The robot's battery is swapped in the field by someone with wet gloves. Design what holds it down; nothing may come loose, and no tools are allowed.

Datum: the middle of the battery's top face, x to the right and y forward. The pack is 240 mm wide (x) and 140 mm deep, and weighs 3.5 kg. Its folded handle and a cap stand up to 10 mm high, everywhere behind y = -18. Two posts stand at x = ±127, y = 0. Their shoulders are 3 mm above the battery, with M6 studs 14 mm long and wing nuts on top. Foam pads 4 mm thick and 40 mm long, centred at x = ±95, go between part and pack.

The pack lifts straight up. If the robot is tipped over, reckon with 5 g, or 170 N. 300 a year.

With the nuts only slackened, the strap swings about the left post like a gate. It has a round 6.6 mm hole there and a 7 mm slot at the right post, open to the rear, so it moves forward off that stud.

It is a flat bar, 284 × 30 × 4 mm, laser cut from 5052 and deburred. Its centre line lies 8.5 mm ahead of the posts. Swung a quarter turn, its edge then stands 6.5 mm inside the post's axis, and the battery begins at 7 mm, so the pack lifts out past it once the nuts' wings point fore and aft. The offset also keeps the strap's rear edge at y = -6.5, clear of the handle.

The pads are squeezed from 4 to 3 mm. At 170 N each pad pushes with 85 N, 32 mm from its post: 2,720 N mm on a section of 80 mm³, or 34 MPa.

CAD program (CadQuery, mm):

```python
"""Battery strap."""

import cadquery as cq

CLEAR = {3: 3.4, 4: 4.5, 5: 5.5, 6: 6.6, 8: 9}  # clearance holes
STUD_X = 127
STRAP_W = 30
STRAP_T = 4
STRAP_AHEAD = 8.5  # of its posts, so that it uncovers the battery when it is swung aside


def make_battery_strap():
    """With both wing nuts slackened it swings forward about the left post; nothing comes loose.
    z = 0 is its underside, on the posts' shoulders, 3 mm above the battery's top face."""
    slot_w = CLEAR[6] + 0.4
    return (
        cq.Workplane("XY")
        .center(0, STRAP_AHEAD)
        .rect(2 * STUD_X + STRAP_W, STRAP_W)
        .extrude(STRAP_T)
        .edges("|Z")
        .fillet(8)
        .faces(">Z")
        .workplane(origin=(STUD_X, -STRAP_W / 2, 0))
        .slot2D(STRAP_W + slot_w, slot_w, 90)
        .cutThruAll()
        .faces(">Z")
        .workplane(origin=(-STUD_X, 0, 0))
        .hole(CLEAR[6])
    )


result = make_battery_strap()
```
